- Inner side wall of a bioprinter's chamber, on which five tool holders hang.
- Datum: middle of the wall's length, at the frame's underside; heights upwards, in mm.
- Posts: flat faces from 275 outwards on both sides, with M4 threads at ±298, heights 72 and 236. The frame is welded and holds 3 either way, so these may be that far out.
- A sill, flush with the posts, backs the wall with a flat face from 223 to 263.
- Room: heights 50 to 268, and 330 each way.
- Holders: at 0, ±94 and ±188, each by two M4 screws at heights 158 and 192. The screws reach 4 past the holder's back.
- A cooling unit stands 3 behind the right wall only.
- In the left wall only, a 4 mm cable may pass behind the middle holder, at height 172.
- Each tool weighs up to 0.8 kg. Ink and wash splash the wall.
- 80 a year.

A flat sheet does this job, so it is laser cut from 5052 aluminium, which stands the wash, and powder coated. It measures 624 × 215 mm. The top edge reaches height 266, so the sill's whole flat face, 40 mm high, backs it when the arm pushes a tool home.

The thickness is 4 mm. That gives the holders' M4 screws nearly six turns in the sheet itself, and their ends finish flush with its back. Nuts or longer screws would meet the cooling unit 3 mm behind.

The ten holder threads are tapped in a jig, since the arm has to find every holder. The four fixing holes are 5 mm for M4 screws, 0.5 mm wider than usual. That takes up only 0.5 mm each way, and the welded frame may be 3 mm out, so threads made before welding could miss the holes by 2.5 mm. The frame's designer is therefore asked to drill the posts for their M4 threads after welding, at centres marked through the wall's own holes while it is held in its place. The 0.5 mm is then left for marking and drilling, which is enough. A 12 mm hole behind the middle holder takes a grommet for the cable. Both side walls are the same piece.

The model, in build123d:

```python
"""Dock wall, drawn lying flat: x runs along the wall, y is the height over the frame's underside, and z runs from the chamber's side to the back."""

from types import SimpleNamespace as Sizes
from build123d import *

RAIL = 50
SILL_Z = 268
FLOOR_Z = RAIL
PITCH = {3: 0.5, 4: 0.7, 5: 0.8, 6: 1, 8: 1.25}
CLEAR = {3: 3.4, 4: 4.5, 5: 5.5, 6: 6.6, 8: 9}
FLOAT = 0.5  # holes that span two welded members are so much wider
CABLE_HOLE = 12
DOWN = (Align.CENTER, Align.CENTER, Align.MAX)
CENTRE = [(0, 0)]


def grid(us, vs):
    return [(u, v) for u in us for v in vs]


def pair(half, middle=0):
    return middle - half, middle + half


def facing(way, level, spots=CENTRE):
    """Places on the face that looks along way ("+X" to "-Z") and lies at level; a spot gives the two other coordinates."""
    k = "XYZ".index(way[1])
    normal = [int(way[0] + "1") * (i == k) for i in range(3)]
    return [Location(Plane((*spot[:k], level, *spot[k:]), x_dir=(k != 0, k == 0, 0), z_dir=normal)) for spot in spots]


def hole(kind, places, d, depth, lead=0):
    """Sinks a hole into a face at each place, with a lead-in if it guides something."""
    with Locations(*places):
        Cylinder(d / 2, depth, align=DOWN, mode=Mode.SUBTRACT)
        if lead:
            Cone(d / 2, d / 2 + lead, lead, align=DOWN, mode=Mode.SUBTRACT)
        if kind == "blind thread":  # the core hole runs on for three pitches
            Cylinder((d - PITCH[d]) / 2, depth + 3 * PITCH[d], align=DOWN, mode=Mode.SUBTRACT)


def drill(places, d, depth):
    hole("plain", places, d, depth)


def tap_through(places, m, depth):
    hole("thread", places, m, depth)


def slab(sketch, axis, start, end, mode=Mode.ADD):
    """Extrudes a sketch, drawn in the two other coordinates, along that axis from start to end."""
    plane, way = {"X": (Plane.YZ, 1), "Y": (Plane.XZ, -1), "Z": (Plane.XY, 1)}[axis]
    return extrude(plane.offset(way * min(start, end)) * sketch, amount=abs(end - start), dir=plane.z_dir * way, mode=mode)


def panel(us, vs, radius=0):
    with BuildSketch() as sketch:
        with Locations((sum(us) / 2, sum(vs) / 2)):
            Rectangle(abs(us[1] - us[0]), abs(vs[1] - vs[0]))
        if radius:
            fillet(sketch.vertices(), radius)
    return sketch.sketch


DOCK_SCREWS = grid([0], (-84, -118))
DOCK_WALL_T = 4
PARK_PINS = Sizes(zs=(-111, -97), screws=grid(pair(12), [-104]), lead=-104, hole=6)
DOCK_PITCH, DOCK_COUNT, DOCK_Z = 94, 5, 276
DOCK_YS = [DOCK_PITCH * (k - DOCK_COUNT // 2) for k in range(DOCK_COUNT)]
WALL_SCREWS = grid(pair(298), (72, 236))  # the posts' threads are marked through these holes after welding
BAY_OUTLET_Z = DOCK_Z + PARK_PINS.lead  # height of the cable's hole


def plate(us, vs, thick, radius=3):
    slab(panel(us, vs, radius), "Z", 0, thick)


with BuildPart() as wall:
    plate(pair(312), (FLOOR_Z + 1, SILL_Z - 2), DOCK_WALL_T)
    drill(facing("+Z", DOCK_WALL_T, WALL_SCREWS), CLEAR[4] + FLOAT, DOCK_WALL_T)
    tap_through(facing("+Z", DOCK_WALL_T, grid(DOCK_YS, [DOCK_Z + z for _, z in DOCK_SCREWS])), 4, DOCK_WALL_T)
    drill(facing("+Z", DOCK_WALL_T, [(0, BAY_OUTLET_Z)]), CABLE_HOLE, DOCK_WALL_T)  # behind the middle dock, for the lead of a heated one

result = wall.part
```
